This cover closes the battery bay under the tail of a toy quadcopter. Datum: centre plane x 0, body seam z 0, +y to the tail; mm.

- Doorway: 21.8 wide, from the floor's edge (y 18.3, underside z -11.7, top -10.7) up a tail that leans 26.5° from vertical, foot toward the nose.
- Hinge seats in the body: two notches 2.2 wide, round bottoms centred on y 25.9, z -1.2, reaching x ±12.8, roofed at z 0.
- Beside the doorway, a recess open below: to x 16.9, from y 20.1, roof z -5. In the roof, at x 14.4, y 22.6, an M1.6 threaded insert.
- Its screw: M1.6 x 6, head 3.2, thread on the last 2.4, waist 1.1. Undone, it must stay with the cover.
- Opened by screwdriver, then fingernail, at every charge; a 20 x 8 battery leaves rearward.
- A 1 m drop throws the 10.6 g battery at it with 0.1 J.
- 60,000 a year; tools open straight.

Opening at every charge calls for a hinge that can't be lost, so I mould plate and pins together in ABS. The pins are 2 mm thick in notches of 2.2, and stand 1.6 mm out at each side.

The plate is 1.2 mm thick and 21.4 mm wide, which leaves 0.2 mm a side at the top of the doorway. It follows the tail's lean and turns forward at its foot into a lip that closes the floor up to y 18.5. A skirt 10 mm wide on the outside gives a fingernail its hold.

An ear at one side reaches under the insert and is 3.5 mm deep. Its hole is 2.0 mm wide for the upper 2.6 mm and 1.4 mm for the last 0.9. The M1.6 thread is driven through the narrow part once. After that the 1.1 mm waist slides freely there, but the thread can't drop out. Backed off by 2.6 mm, the screw's tip lies inside the ear and the door can swing.

The part in FreeCAD (millimetres):

```python
"""Battery door."""

import math

import FreeCAD as App
import Part
from FreeCAD import Vector

DOOR_T = 1.2
DRAFT = 1
BELLY = 11.7
CAPTIVE_D = 1.6
CAPTIVE_L = 6
LIP_TOP = DOOR_T - BELLY
BAY_HALF = 10.8
SILL = 18.3
DOOR_PIVOT = (25.9, -1.2)
DOOR_LEAN = 26.5
DOOR_GAP = 0.2
DOOR_PIN_D, DOOR_PIN_L = 2, 1.6
DOORWAY_HALF = BAY_HALF + 0.1
DOOR_HALF = DOORWAY_HALF - DOOR_GAP
LOCK_AT, LOCK_SEAT, LOCK_D, LOCK_H = (14.4, 22.6), -5, 4.2, 3.5  # the door's ear, which holds the captive screw
LOCK_LIFT = CAPTIVE_L - LOCK_H + 0.1  # undone so far, the screw lies within the ear
NAIL_W, NAIL_AT, NAIL_FOOT = 10, 24.8, -9.4  # a skirt for a fingernail


def taper(x, y, d, low, high, angle=DRAFT):
    """A round pin or hole of diameter d at high, wider toward low by its draft."""
    length = abs(high - low)
    foot = d / 2 + length * math.tan(math.radians(angle))
    return Part.makeCone(foot, d / 2, length, Vector(x, y, low), Vector(0, 0, high - low))


def block(x, y, length, width, low, high, angle=DRAFT):
    """A rib or pocket, length by width at high, wider toward low by its draft."""
    more = 2 * abs(high - low) * math.tan(math.radians(angle))
    ends = []
    for g, z in ((more, low), (0, high)):
        a, b = (length + g) / 2, (width + g) / 2
        corners = [Vector(x - a, y - b, z), Vector(x + a, y - b, z), Vector(x + a, y + b, z), Vector(x - a, y + b, z)]
        ends.append(Part.makePolygon(corners + corners[:1]))
    return Part.makeLoft(ends, True, True)


def from_side(points, left, right):
    """An outline of (y, z) points, drawn out along x."""
    corners = [Vector(left, y, z) for y, z in points]
    return Part.Face(Part.makePolygon(corners + corners[:1])).extrude(Vector(right - left, 0, 0))


def make_battery_door():
    """It leans with the tail and ends in a lip that closes the floor. A captive screw in its ear holds it shut."""
    (y, z), lean = DOOR_PIVOT, math.radians(DOOR_LEAN)

    def inner(height):
        return (y + (height - z) * math.tan(lean) - DOOR_T / 2 / math.cos(lean), height)

    def outer(height):
        return (y + (height - z) * math.tan(lean) + DOOR_T / 2 / math.cos(lean), height)

    door = from_side([inner(z - 0.3), inner(LIP_TOP), (SILL + DOOR_GAP + 0.05, LIP_TOP), (SILL + DOOR_GAP, -BELLY), outer(-BELLY), outer(z - 0.3), (y, z)], -DOOR_HALF, DOOR_HALF)
    pin_end = DOOR_HALF + DOOR_PIN_L
    door = door.fuse(Part.makeCylinder(DOOR_PIN_D / 2, 2 * pin_end, Vector(-pin_end, y, z), Vector(1, 0, 0)))
    door = door.fuse(block(0, NAIL_AT, NAIL_W, DOOR_T, z - 1.9, NAIL_FOOT))
    door = door.fuse(block((LOCK_AT[0] + DOOR_HALF - 1) / 2, LOCK_AT[1] + 0.7, LOCK_AT[0] - DOOR_HALF + 1, 2, LOCK_SEAT, LOCK_SEAT - LOCK_H))
    door = door.fuse(taper(*LOCK_AT, LOCK_D - 0.12, LOCK_SEAT, LOCK_SEAT - LOCK_H))
    # the screw's thread is turned through the narrow part once, and then can't fall out
    seat, down = Vector(*LOCK_AT, LOCK_SEAT), Vector(0, 0, -1)
    door = door.cut(Part.makeCylinder(CAPTIVE_D / 2 - 0.1, LOCK_H, seat, down))
    door = door.cut(Part.makeCylinder(CAPTIVE_D / 2 + 0.2, LOCK_LIFT, seat, down))
    return door.removeSplitter()


result = make_battery_door()
Part.show(result)
```
